- A pawl in a pool robot's wheel clicks over 56 teeth a turn at 27.5 rpm, and must drop into every gap. This spring pushes it there.
- The pawl turns on a post and lifts by up to 10° at each click.
- The spring fits round the pawl's sleeve, 11.5 mm in diameter. Between the pawl's face and the retaining washer there are 5.5 mm at least.
- It bears on two pegs, placed from the post's centre with the pawl at rest: one of 3 mm on the pawl at (6.7, -11.2), standing 3 mm above its face, and one of 4 mm on the fixed plate at (-13.4, 4.6).
- Seen with the sleeve pointing at the viewer, the pawl lifts clockwise.
- Only a light push is wanted.
- Chlorinated water. 30,000 a year.

At 56 x 27.5 = 1,540 clicks a minute, fatigue matters more than force. A torsion spring with several turns keeps the stress swing small, and it fits the short space round the sleeve.

Hard-drawn 316 wire of 0.7 mm resists the pool water. Fitted, the coil has a mean diameter of 13 mm and 4.3 turns, so 0.4 mm is left round the sleeve. It is wound at 1 mm pitch and takes up 4.9 mm along the post, inside the 5.5 mm available.

Its rate is 185,000 x 0.7⁴ / (64 x 13 x 4.3) = 12 N mm per radian. A 10° lift adds only 2.1 N mm, which swings the wire's stress by about 60 MPa.

If the free spring's legs only touched their pegs with the pawl at rest, the push would fade to nothing just as the pawl should drop home. So its free shape, which the program draws, has the pawl's leg 30° further counterclockwise, seen with the sleeve pointing at the viewer, and a mean diameter of 13.3 mm, which closes to 13 mm when fitted. It then presses with 12 x 0.524 = 6.3 N mm at rest and 8.4 N mm at full lift, where the wire's stress is about 250 MPa. That is still a light push, and a low stress for this wire.

The coil is wound so that lifting the pawl tightens it. The legs are 13 and 14 mm long and run 3 mm past the middles of their pegs, so they can't slip off as the pawl moves.

CAD program (CadQuery, mm):

```python
"""Backstop spring, drawn free, as it is made. The post's axis is z; the pawl's back is at z = 0 and its face at z = 10."""

import math
import cadquery as cq

PAWL_WIDTH = 10
PAWL_WIRE, PAWL_COIL_R, PAWL_TURNS, PAWL_PITCH = 0.7, 6.5, 4, 1
PAWL_WIND = 30  # degrees that fitting winds the spring up, with the pawl at rest
PAWL_LEGS = [(-99, 10, 3), (200, 11, 4)]  # each spring leg's direction, and the distance and diameter of the peg that it bears on


def polar(radius, angle):
    return radius * math.cos(math.radians(angle)), radius * math.sin(math.radians(angle))


def backstop_path(wind=0):
    """The backstop spring's wire about the pawl's post: the first leg bears on the pawl, the second on the side plate.
    As fitted with the pawl at rest; with its wind-up taken off, as it is made."""
    (first, short, _), (last, long, _) = PAWL_LEGS
    fitted = 360 * PAWL_TURNS + last - first - 180
    first, sweep = first + wind, fitted - wind
    radius = PAWL_COIL_R * fitted / sweep  # the coil closes as it winds up
    helix = cq.Wire.makeHelix(PAWL_PITCH, PAWL_PITCH * sweep / 360, radius, center=cq.Vector(0, 0, PAWL_WIDTH + 0.6))
    coil = helix.rotate(cq.Vector(0, 0, 0), cq.Vector(0, 0, 1), first + 90).Edges()[0]
    start, end = coil.startPoint(), coil.endPoint()
    return [
        cq.Edge.makeLine(start + cq.Vector(*polar(short + 3, first)), start),
        coil,
        cq.Edge.makeLine(end, end + cq.Vector(*polar(long + 3, last))),
    ]


edges = backstop_path(PAWL_WIND)
wire = PAWL_WIRE

path = cq.Wire.assembleEdges(edges)
spring = (
    cq.Workplane(cq.Plane(origin=edges[0].startPoint(), normal=edges[0].tangentAt(0)))
    .circle(wire / 2)
    .sweep(path, transition="transformed")
)

result = spring
```
